This piece closes the top of a small humanoid's torso and carries the servo that turns its neck. Take the vertical neck axis as datum. Two upright side plates, 4 mm thick, have inner faces 54 mm to each side. Each has 2.9 mm holes 18 mm ahead of the axis and 50 behind, and an 8.4 x 4.4 mm slot centred 16 behind.

The servo hangs below. Its raised middle is 23.4 mm wide and ends 33.5 mm behind the axis; its M2 lugs lie 15 mm to each side, 4 ahead and 30 behind. The neck turns 6 mm above the lug faces. A key must pass down to screws 42 mm to each side and 31 ahead. Head and neck weigh 0.22 kg, and the shoulder drives twist the side plates with up to 6 N m each. Three a year.

Only 6 mm separates the lug faces from the turning neck. I use 4 mm plate, which leaves 2 mm of air, and countersink the four servo screws so that no head stands in it.

The plate is 6061-T6, cut by laser, 108 mm wide and 92 long. A window fits round the servo's raised middle with 0.3 mm of play, so the plate places the servo roughly and the countersunk screws centre it. One tab on each side enters the upright's slot and carries shear. Two M2.5 threads, 9 mm deep, in each side edge pull the uprights tight.

The head is light, so the plate's main work is to keep the uprights square. Two X-braced windows on each side save mass and keep that stiffness in the plane. The front windows are left open for the key.

The model, in CadQuery:

```python
"""Deck. The origin lies on the underside, 20 behind the neck axis; +Y points to the back, +Z up."""

import math
import cadquery as cq

WEB = 4
M2, M25 = 2, 2.5
CLEAR = {M2: 2.4}  # ISO 273, medium
SINK = {M2: 4.6}  # ISO 10642
TAP_DEPTH = 9  # holes in the side edges
TAB = 8
TAB_PLAY = 0.4
LEAD_IN = 0.5
RIB = 3.5
WINDOW_R = 1.5

# Neck servo, measured from its output axis
SERVO_LENGTH = 50.6
SERVO_NOSE = 11.5
LUG_X = 15
PAN_ROWS = (-4, 30)
RIDGE = 11.7
RIDGE_END = SERVO_LENGTH - SERVO_NOSE - 5.6
RIDGE_PLAY = 0.3

INNER = 54  # inner faces of the uprights
DECK_FRONT = -58
DECK_BACK = 34
DECK_SCREWS = (-38, 30)
PAN_Y = -20
PAN_SCREWS = [(x, PAN_Y + row) for x in (LUG_X, -LUG_X) for row in PAN_ROWS]


def panel(x0, x1, y0, y1):
    return (
        cq.Workplane("XY")
        .box(x1 - x0, y1 - y0, WEB, centered=(True, True, False))
        .translate(((x0 + x1) / 2, (y0 + y1) / 2, 0))
    )


def bay(x0, x1, y0, y1, braced=True):
    """A truss opening, braced by an X if asked."""
    opening = panel(x0, x1, y0, y1)
    if braced:
        width, length = x1 - x0, y1 - y0
        run = math.hypot(width, length)
        angle = math.degrees(math.atan2(length, width))
        for turn in (angle, -angle):
            brace = (
                cq.Workplane("XY")
                .box(run + 2 * RIB, RIB, WEB, centered=(True, True, False))
                .rotate((0, 0, 0), (0, 0, 1), turn)
                .translate(((x0 + x1) / 2, (y0 + y1) / 2, 0))
            )
            opening = opening.cut(brace)
    return opening.edges("|Z").fillet(WINDOW_R)


def servo_window():
    """The window that locates a servo by the raised middle of its case; the tail points along +Y."""
    half, end = RIDGE + RIDGE_PLAY, RIDGE_END + RIDGE_PLAY
    return (
        cq.Workplane("XY")
        .moveTo(-half, 0)
        .threePointArc((0, -half), (half, 0))
        .lineTo(half, end)
        .lineTo(-half, end)
        .close()
        .extrude(WEB)
        .edges("|Z")
        .edges(">Y")
        .fillet(2)
    )


# A chamfered tab on each side edge, a little short of the upright's outer face
reach = INNER + WEB - TAB_PLAY
tab_y = sum(DECK_SCREWS) / len(DECK_SCREWS)
tabs = panel(-reach, reach, tab_y - TAB / 2, tab_y + TAB / 2).edges("|Z").chamfer(LEAD_IN)

plate = panel(-INNER, INNER, DECK_FRONT, DECK_BACK).edges("|Z").fillet(1).union(tabs)
plate = plate.cut(servo_window().translate((0, PAN_Y, 0)))

for x0, x1 in ((21, 49), (-49, -21)):
    plate = plate.cut(bay(x0, x1, DECK_SCREWS[0] + 4, -6))
    plate = plate.cut(bay(x0, x1, -6 + RIB, DECK_SCREWS[1] - 4))
    plate = plate.cut(bay(x0, x1, DECK_FRONT + 4, DECK_SCREWS[0] - 4, False))  # a key reaches the screws below through it
plate = plate.cut(bay(-16, 16, DECK_FRONT + 6, PAN_Y - 18, False))
plate = plate.cut(bay(-16, 16, 19, DECK_BACK - 5, False))

side_taps = (
    cq.Workplane("YZ", origin=(INNER, 0, 0))
    .pushPoints([(y, WEB / 2) for y in DECK_SCREWS])
    .circle(M25 / 2)
    .extrude(-TAP_DEPTH)
)
plate = plate.cut(side_taps).cut(side_taps.mirror("YZ"))

# the neck turns over them
result = (
    plate.faces(">Z")
    .workplane(origin=(0, 0, WEB))
    .pushPoints(PAN_SCREWS)
    .cskHole(CLEAR[M2], SINK[M2], 90)
)
```
